- Make a toy circular saw that looks fierce, spins freely under a child's finger and can't scratch.
- Datum: the shoulder of the stud it turns on; the stud points down.
- Stud: 4.6 mm diameter, 4.3 mm long. A screw with a 7 mm flange, driven in after the wheel is on, closes its lower end.
- Above the shoulder: a hub 7.4 mm across, then the underside of a bracket 2.0 mm up.
- Beside it: the robot's wrist, a wall 15 mm from the stud's axis. A sloping haunch, 2 mm each way, fills the corner between wall and bracket.
- Load: 90 N pull square to the axis, without the wheel coming off.
- Children from three up; 100,000 a year, cheap, in one colour.

The wrist sets the size: a radius of 14.4 mm leaves 0.6 mm to the wall, and the rim's bevelled top clears the haunch. With the wheel pushed up against the stud's shoulder, the rim rises 1.9 mm past it, still 0.1 mm clear of the bracket, and the middle is dished to let the hub in. That holds for a level wheel: lifted at the rim beside the wrist, it rocks on its end play and rubs on the bracket until it is let go.

The bore is 4.9 mm and its sleeve 3.9 mm long, so the wheel has 0.4 mm of end play and spins freely. The pull presses on the stud with 90 / (4.6 × 3.9) = 5 MPa, which is little for ABS.

Twelve raked teeth have blunted points. The hollow underneath stops at a radius of 10.4 mm, which leaves 1.4 mm of wall behind the 2.6 mm gullets. The teeth themselves are up to 4 mm thick and may show slight sink marks.

Everything draws along the axis, so blue ABS in a plain two-part injection mould does it without slides.

The model, in build123d:

```python
"""Saw wheel, upright on the stud's axis. z = 0 is its open underside; the stud's shoulder lies at z = 6.9.
SAW_Z and STUD_END are the heights of that underside and of the stud's lower end from the robot's elbow axis."""

import math
from build123d import *

FRONT, SIDE, PLAN = Plane.XZ, Plane.YZ, Plane.XY
DRAFT = 1
TAPER = math.tan(math.radians(DRAFT))
WALL = 1.5
PLAY = 0.2
SAW_Z = -11.8
STUD_D = 4.6
STUD_END = -9.2
SAW_R, SAW_RIM_H, SAW_TEETH, GULLET = 14.4, 6.5, 12, 2.6
SAW_CROWN, SAW_DISH = (10.3, 8.6), (5, 6.7)
GULLET_ANGLE, SWIRL_ANGLE, SWIRL_R, SWIRL_FLOOR = 13, 58, 8, 7.2


def normals_of(points):
    """An outline's corners, and the outward normal of the edge that ends at each."""
    corners = [Vector(p[0], p[1]) for p in points]
    edges = list(zip(corners[-1:] + corners, corners))
    turn = Vector(0, 0, math.copysign(1, sum(a.cross(b).Z for a, b in edges)))
    return corners, [(b - a).normalized().cross(turn) for a, b in edges]


def grown(points, by):
    """An outline moved outward, by one size, or at each corner by a size for each of its two edges."""
    corners, normals = normals_of(points)
    by = by if isinstance(by, list) else [(by, by)] * len(points)
    moved = [c + (a + b) * ((j + k) / 2 / (1 + a.dot(b))) + (a - b) * ((j - k) / 2 / max(1 - a.dot(b), 0.5))
             for c, a, b, (j, k) in zip(corners, normals, normals[1:] + normals[:1], by)]
    return [(m.X, m.Y, *p[2:]) for m, p in zip(moved, points)]


def polar(radius, angle, centre=(0, 0)):
    return centre[0] + radius * math.cos(math.radians(angle)), centre[1] + radius * math.sin(math.radians(angle))


def wire(points):
    corners, normals = normals_of(points)
    return Wire([Edge.make_three_point_arc(a, (a + b) / 2 + n * p[2], b) if len(p) > 2 and p[2] else Edge.make_line(a, b)
                 for a, b, n, p in zip(corners[-1:] + corners, corners, normals, points)])


def prism(points, start, end, plane=FRONT):
    return Solid.extrude(Face(plane.offset(start) * wire(points)), plane.z_dir * (end - start))


def turned(points, plane, axis):
    return Solid.revolve(Face(plane * wire(points)), 360, axis)


def hull(rows, grow=0, plane=FRONT, smooth=False):
    """A loft through rows. grow thickens or thins it square to its skin; its first row stays in its plane."""
    sections = []
    for k, (level, points) in enumerate(rows):
        (low, before), (high, after) = rows[max(k - 1, 0)], rows[min(k + 1, len(rows) - 1)]
        normals, rise = normals_of(points)[1], grow * k / (len(rows) - 1)
        slopes = [[(Vector(*q[:2]) - Vector(*p[:2])).dot(n) / (high - low) for n in edges] for p, q, *edges in zip(before, after, normals, normals[1:] + normals[:1])]
        sections.append(plane.offset(level + rise) * wire(grown(points, [[grow * math.hypot(1, s) + rise * s for s in pair] for pair in slopes])))
    return Solid.make_loft(sections, ruled=not smooth)


def drafted(points, start, end, plane=FRONT, way=-1):
    """A prism that narrows (or with way=1 widens) from start to end by the draft."""
    return hull(sorted([(start, points), (end, grown(points, way * TAPER * abs(end - start)))], key=lambda row: row[0]), plane=plane)


def rod(d, start, end, at=(0, 0), plane=SIDE, d_end=None):
    """A round pin or core square to the plane."""
    foot = plane.offset(start).shift_origin(plane.offset(start).from_local_coords((*at, 0)))
    return Solid.make_cone(d / 2, d_end / 2, end - start, foot) if d_end else Solid.make_cylinder(d / 2, end - start, foot)


def saw_room():
    """The hollow under the wheel as (radius, z)."""
    sleeve = STUD_END - SAW_Z + PLAY
    return [(0, -1), (10.4, -1), (10.2, SWIRL_FLOOR - 1.3), (8, SWIRL_FLOOR - 1.3), (4, SAW_DISH[1] - WALL), (3.9, sleeve), (0, sleeve)]


gullet = [polar(SAW_R + 1, -4), polar(SAW_R - GULLET, GULLET_ANGLE - 1), polar(SAW_R - GULLET + 0.5, GULLET_ANGLE + 3),
          polar(SAW_R - 0.7, GULLET_ANGLE + 1), polar(SAW_R + 0.1, GULLET_ANGLE + 3.5), polar(SAW_R + 1, GULLET_ANGLE + 3.5)]  # the tooth's point is blunted
swirl = [polar(SAW_R - 0.5, -3), (*polar(SWIRL_R, SWIRL_ANGLE - 7), -0.7), polar(SWIRL_R, SWIRL_ANGLE), (*polar(SAW_R - 0.5, GULLET_ANGLE), 0.6)]
with BuildPart() as wheel:
    with BuildSketch(FRONT):
        add(Face(wire([(0, 0), (SAW_R, 0), (SAW_R - 0.2, SAW_RIM_H), (SAW_R - 1.8, SAW_CROWN[1] - 0.7), SAW_CROWN, SAW_DISH, (0, SAW_DISH[1])])))
    revolve(axis=Axis.Z)
    with PolarLocations(0, SAW_TEETH, start_angle=180 / SAW_TEETH - GULLET_ANGLE / 2):
        add(drafted(gullet, 0, 10, PLAN, way=1), mode=Mode.SUBTRACT)
        add(prism(swirl, SWIRL_FLOOR, 10, PLAN), mode=Mode.SUBTRACT)
    add([turned(saw_room(), FRONT, Axis.Z), rod(STUD_D + 0.3, 0, 10, plane=PLAN)], mode=Mode.SUBTRACT)

result = wheel.part
```
